Something soft is needed behind the outer end of each microplate, to damp it while it is shaken. It should push with about 3 N; rubber pads beside it do the real clamping. Measure from the foot of the tray's end wall. The wall leans back at 1 degree, has a 0.5 mm root radius and ends 5.95 mm above the floor, where a 4.5 mm rod lies along it, its axis 0.2 mm toward the plate. The plate's end stands 4.2 mm from the wall. Its flange is 2.41 to 7.62 mm high, and it comes straight down from above. Rubber corners leave 68.8 mm of length. The part sees 4 to 40 °C and wiping with 70% ethanol. We use 24,000 a year.

One constant section does the job, so this is an extruded profile of soft closed-cell EPDM with an adhesive back, cut to 66 mm. That leaves 1.4 mm free at each end.

The nose is 6 mm thick, and the plate squeezes it by 1.8 mm, or 30%. It is 2.2 mm high, so it bears fully on even the lowest flange. At about 20 kPa, 66 x 2.2 mm gives 3 N on the lowest flange. A flange of 4.8 mm or more also squeezes the lowest 2.6 mm of the ramp, at about half that pressure on average, which adds 1.7 N. That makes 4.6 N, half as much again as asked, so order a softer foam: one that gives 15 kPa at 30% squeeze pushes with 2.2 to 3.5 N. Above the nose the face slopes back to 3.2 mm, 1 mm clear of the plate's end, so the plate enters freely and slides down the ramp.

The profile is 6.2 mm high, which tucks its top 0.25 mm under the rod and keeps it from peeling. A 0.5 mm chamfer at the heel clears the wall's root, and the back leans with the wall.

CAD program (CadQuery, mm):

```python
"""Foam bumper."""

import math
import cadquery as cq

DRAFT = 1
ROOT_R = 0.5


def lean(height, angle=DRAFT):
    """How far a drafted face draws back over its height."""
    return height * math.tan(math.radians(angle))


BUMPER_L, BUMPER_H, BUMPER_T = 66, 6.2, 6  # its top is caught under the rod
BUMPER_NOSE, BUMPER_RAMP = 2.2, 2.8  # the nose bears on every flange, and the ramp above it leads the plate in


def bumper_section():
    """Across the profile: x from the end wall toward the plate, y up from the floor. Its heel clears the wall's root."""
    return ((ROOT_R, 0), (BUMPER_T, 0), (BUMPER_T, BUMPER_NOSE), (BUMPER_T - BUMPER_RAMP, BUMPER_H),
            (-lean(BUMPER_H), BUMPER_H), (-lean(ROOT_R), ROOT_R))


result = cq.Workplane("XY").polyline(bumper_section()).close().extrude(BUMPER_L / 2, both=True)
```
